- Joins the outlets of a hot and a cold water valve and leads them to one tube.
- Datum: the midpoint between the valves, on the outlets' common axis.
- Valve sockets, left and right: bore 17.1 mm, outer faces 13 mm from the datum, bottoms at 24.5 mm. Each mouth has a 20° lead-in from 18.4 mm.
- Seals: O-rings 14 × 1.8 mm. The valves are pushed on from both sides, then fixed to a bracket that holds them together.
- Tube connector: G1/4 male thread 9 mm long, sealing on its face under a 17.5 mm hexagon, pointing forward. The valves' covers stand 38 mm apart up to 22.5 mm forward of the datum, and their coils 56 mm apart beyond that; a spanner must get at the hexagon.
- Water to 8.6 bar and 49 °C.
- 1,000 a year.

The valves hold the tee between them, so it needs no screws: two plain spigots and a branch. The spigots are 16.8 mm across, 0.15 mm smaller all round than the sockets, and end 0.5 mm short of their bottoms. Collars stand 0.4 mm from the sockets' faces, so the tee can settle but not wander.

Each O-ring lies in a groove 14.2 mm across and 2.4 mm wide. In the socket that leaves 1.45 mm for a 1.8 mm ring, a squeeze of 19%. Under the groove the wall is still 1.9 mm.

The branch is 26 mm long, which brings its face 3.5 mm past the covers, into the wider room between the coils. It is 19 mm across at its face, enough for the face seal, and is tapped G1/4 12 mm deep.

The material is PPS with 40% glass, for lasting pressure in warm water. The tee is injection moulded. The grooves are turned afterwards, because a parting line across a seal would leak.

The part in OpenSCAD (millimetres):

```openscad
// Valve tee. The origin is the midpoint between the valves; x runs along the outlets' axis and z points forward.

$fn = 96;
eps = 0.01;

DRAFT = 1;  // degrees; the branch and the moulded bores take half of it
G14 = 13.16;
G14_CORE = 11.8;
G14_DEPTH = 12;
VALVE_PITCH = 84;
CUP_R = 17.5;
SOCKET_D = 17.1;
SOCKET_END = 29;
O_RING = [14, 1.8];
SPIGOT_R = SOCKET_D / 2 - 0.15;
GROOVE_R = O_RING[0] / 2 + 0.1;
GROOVE_L = 2.4;
LIP_L = 2;
LIP_CHAMFER = 0.5;
BRANCH_D = 19.5;
BRANCH_L = 26;

TEE_COLLAR = VALVE_PITCH / 2 - SOCKET_END - 0.4;
TEE_END = VALVE_PITCH / 2 - CUP_R - 0.5;
machined = true;

// The profile of a moulded boss or core pin: d across at z0, narrowing toward z1.
// A core pin runs on past its open end, z0, by over.
module tapered(d, z0, z1, draft = DRAFT / 2, over = 0) {
    end = d / 2 - abs(z1 - z0) * tan(draft);
    mouth = d / 2 + over * tan(draft);
    polygon([[0, z0 + over], [mouth, z0 + over], [end, z1], [0, z1]]);
}

// A profile along z, mirrored to the other side, turned and laid along x.
module both_ways() {
    rotate([0, 90, 0])
        rotate_extrude()
            for (side = [0, 1])
                mirror([0, side]) children();
}

// The profile of a spigot that ends at z, from its O-ring's groove on.
function spigot_end(z, grooved = true) =
    let (
        lip = z - LIP_L,
        shoulder = z - LIP_L - GROOVE_L,
        groove = grooved
            ? [[SPIGOT_R, shoulder], [GROOVE_R, shoulder], [GROOVE_R, lip], [SPIGOT_R, lip]]
            : []
    )
    concat(groove, [[SPIGOT_R, z - LIP_CHAMFER], [SPIGOT_R - LIP_CHAMFER, z], [0, z]]);

module half() {
    polygon(concat(
        [
            [0, 0], [SPIGOT_R, 0], [SPIGOT_R, TEE_COLLAR - 2.2],
            [11, TEE_COLLAR - 2], [11, TEE_COLLAR], [SPIGOT_R, TEE_COLLAR]
        ],
        spigot_end(TEE_END, machined)
    ));
}

module tee() {
    difference() {
        union() {
            both_ways() half();
            rotate_extrude() tapered(BRANCH_D, 0, BRANCH_L);
        }
        both_ways() tapered(10.5, TEE_END, 0, over = eps);
        rotate_extrude() tapered(G14_CORE, BRANCH_L, 0, over = eps);
        if (machined)
            rotate_extrude() tapered(G14, BRANCH_L, BRANCH_L - G14_DEPTH, draft = 0, over = eps);
    }
}

tee();
```
